Two of these rings seal the ball of a seacock, so the year's need is 8,000. Measure from the floor of the pocket that holds the ring.

The pocket is 28 mm in diameter and 2.5 mm deep, with a 19 mm port through its floor. A polished ball, 33 mm in diameter, has its centre 14.5 mm above the floor; an equal ring faces it from the other side. With the valve shut, the ball's surface is unbroken only out to 12 mm from the port's axis. With it open, the ball's own bore and flat ends face the ring, and its spherical surface begins 10.16 mm from that axis.

The ring must seal at low pressure as well as at 27.6 bar, when the sea pushes the ball into it with about 1,250 N. It must stay in its pocket during assembly. Both rings and the stem's packing together may resist turning with no more than 7.2 N m, without grease, in cold sea water.

Low-pressure sealing needs a standing squeeze, and the torque limit needs that squeeze to be gentle. A solid ring would be stiff, so a small error in pocket depth would change the load greatly. This ring stands on an outer land, beyond 12.5 mm radius, and is hollow behind its face, by 0.4 mm at the bore. The ball pushes the lip back 0.1 mm and tilts the ring like a disc spring.

The spherical face runs from 10.3 to 12 mm radius, inside the ball's unbroken area. Its outer rim starts 0.15 mm clear, so the lip touches first. Under pressure the whole face bears: 1,250 N on 119 mm² is 10.5 MPa, plus the squeeze.

PTFE slides without grease. It also creeps, so the squeeze will fall with time; torque and tightness are to be tested. The ring is turned from tube, 0.05 mm over the pocket's diameter to hold itself in.

CAD program (FreeCAD, mm):

```python
"""Seat. Drawn free. The ball tilts the whole ring about its land, like a disc spring; under pressure the whole face bears."""

from math import sqrt
import FreeCAD as App
import Part
from FreeCAD import Vector

BREAK = 0.4  # chamfer on machined edges
PORT_D = 19
BALL_D = 33
SEAT_D = 28
SEAT_BACK = 14.5
SEAT_PRESS = 0.05
LIP_R, RIM_R, LAND_R, LIP_T, LIP_RELIEF = 10.3, 12, 12.5, 1, 0.4  # the seat stands on its outer land, and is hollow behind its face
SEAT_SQUEEZE, RIM_GAP = 0.1, 0.15  # the ball pushes each lip back so far; the face's rim stands clear of it


def seat_face():
    """(radius, height over the back) where the free seat's spherical face begins and ends: at its rim, and at its lip."""
    ball = BALL_D / 2
    return [(r, SEAT_BACK - sqrt(ball**2 - r**2) + proud) for r, proud in ((RIM_R, -RIM_GAP), (LIP_R, SEAT_SQUEEZE))]


r, port, (rim, lip) = (SEAT_D + SEAT_PRESS) / 2, PORT_D / 2, seat_face()
profile = [
    Vector(x, 0, z)
    for x, z in (
        lip,
        (port, LIP_T),
        (port, LIP_RELIEF),
        (LAND_R, 0),
        (r - BREAK, 0),
        (r, BREAK),
        (r, rim[1]),
        rim,
    )
]

# the face is hollow, to the ball's radius
start, end = profile[-1], profile[0]
chord = end - start
sag = BALL_D / 2 - sqrt((BALL_D / 2) ** 2 - (chord.Length / 2) ** 2)
middle = (start + end) * 0.5 + Vector(-chord.z, 0, chord.x) * (sag / chord.Length)

edges = [Part.LineSegment(a, b).toShape() for a, b in zip(profile, profile[1:])]
edges.append(Part.Arc(start, middle, end).toShape())
seat = Part.Face(Part.Wire(edges)).revolve(Vector(0, 0, 0), Vector(0, 0, 1), 360)

result = seat
Part.show(result)
```
